Water in this tube carries away the heat of a potted pulse coil.

In mm, from the coil axis and the winding's lower face, y to the rear:

- The coil's insulated outside is a cylinder 135 across and 100 long. Heat leaves only through it: 320 W.
- Two brass ports have square sockets of 8.1, which take 8 of the tube's length, with mouths facing forward at y = 66. The inlet is centred at x = −71.6, z = 4, the outlet at x = 71.6, z = 90.7.
- Water: 2 litres a minute, at most 3 bar; air must be driven out on filling.
- Everything is cast in resin whose sides lie at x = ±88.
- The coil induces about 8 V in any metal that passes once around it, so no ring around it may close.
- 60 pieces a year.

Heat has to pass from a cylinder into water, so contact area comes first. A square tube lies flat on the coil where a round one would touch along a line. Copper conducts well, bends easily and brazes to brass.

The section is 8 × 8 mm with a 1 mm wall, leaving a 6 × 6 mm passage; 2 litres a minute then flows at 0.93 m/s. The centreline radius is 71.6 mm, which leaves 0.1 mm for glue.

It makes 8.5 turns at 10.2 mm pitch. The half turn puts the two ends on opposite sides, both pointing to the rear, and the 2.2 mm gap between turns keeps them apart. The tube covers about two thirds of the cylinder. It never falls between inlet and outlet, so water pushes the air ahead of it.

Both tails are straight and end at y = 74, 8 mm inside the sockets. One radius suits the bender.

The part in build123d (millimetres):

```python
"""Cooling tube; z = 0 is the centreline of its inlet, 4 mm above the winding's lower face."""

from build123d import *

PLAY = 0.2
COIL_OD = 134
BAND_D = COIL_OD + 1
POT_D = 164
TUBE_W, TUBE_WALL, TUBE_PITCH, TUBE_TURNS = 8, 1, 10.2, 8.5
TUBE_R, TUBE_RISE = (BAND_D + PLAY + TUBE_W) / 2, TUBE_PITCH * TUBE_TURNS
PORT_L = 28
PORT_Y = POT_D / 2 + 12
SOCKET_L = 8
TAIL = PORT_Y - PORT_L + SOCKET_L


def cooling_path(section):
    with BuildPart() as tube:
        with BuildSketch(Plane.XZ), Locations((-TUBE_R, 0)):
            add(section)
        sweep(path=Edge.make_helix(TUBE_PITCH, TUBE_RISE, TUBE_R).rotate(Axis.Z, 180), is_frenet=True)
        with BuildSketch(Plane.XZ), Locations((-TUBE_R, 0), (TUBE_R, TUBE_RISE)):
            add(section)
        extrude(amount=-TAIL)
    return tube.part


with BuildSketch() as section:
    Rectangle(TUBE_W, TUBE_W)
    Rectangle(TUBE_W - 2 * TUBE_WALL, TUBE_W - 2 * TUBE_WALL, mode=Mode.SUBTRACT)

result = cooling_path(section.sketch)
```
